Design the flank of the box-shaped head that carries a positioner's table. Datum: the tilt axis, with the table facing forward.

Two turned sleeves pass through your part and are welded to it. One, 120 mm outside, lies on the tilt axis and brings in 84 kN. The other, 100 mm outside, lies 65 behind and 200 below and takes up to 82 kN from the tilt cylinder. Both sleeves run on to a bracket 100 mm further inside.

The head's front plate, 30 thick and 820 high, is welded to the inner face with its front 106 mm ahead of the axis. Top and bottom plates reach back from it to 220 behind the axis, their outer faces 410 above and below. The drive inside extends 180 behind the axis. The head swings through 132 degrees, and a cross tube of the arm stands 540 mm behind the axis. 120 a year.

Both sleeves are held at two places 100 mm apart, so this plate mainly carries force in its own plane. I choose 20 mm S355, laser-cut. The holes are 0.4 mm larger than the sleeves: enough to slide them in, close enough to locate them for welding. Between the two holes remain 100 mm of steel, and 46 mm between the tilt sleeve and the front edge.

The front edge is flush with the front plate, and the height is its 820 mm. The back edge lies 290 mm behind the axis, well past the drive, so the flank shields it.

A square rear corner would swing at 502 mm radius, only 38 from the cross tube. I cut both rear corners by 70 × 70 mm, starting where the top and bottom plates end. The largest radius is then 465 mm and the gap 75. The outline is symmetrical about the axis; only the lower hole is not.

The model, in build123d:

```python
"""Head side."""

from build123d import *

WELD_GAP = 0.4  # round a sleeve in a cut hole
CRANK = (-65, -200)  # on the head
HEAD_L = 820
HEAD_T = 20
HEAD_FRONT, HEAD_BACK, HEAD_CORNER = 106, -290, 70
TRUNNION_SLEEVE_D = 120
CRANK_SLEEVE_D = 100

half = [(HEAD_BACK, HEAD_CORNER - HEAD_L / 2), (HEAD_BACK + HEAD_CORNER, -HEAD_L / 2), (HEAD_FRONT, -HEAD_L / 2)]
with BuildPart() as side:
    with BuildSketch():
        Polygon(*half, *[(out, -up) for out, up in reversed(half)], align=None)
        Circle((TRUNNION_SLEEVE_D + WELD_GAP) / 2, mode=Mode.SUBTRACT)
        with Locations(CRANK):
            Circle((CRANK_SLEEVE_D + WELD_GAP) / 2, mode=Mode.SUBTRACT)
    extrude(amount=HEAD_T)

result = side.part
```
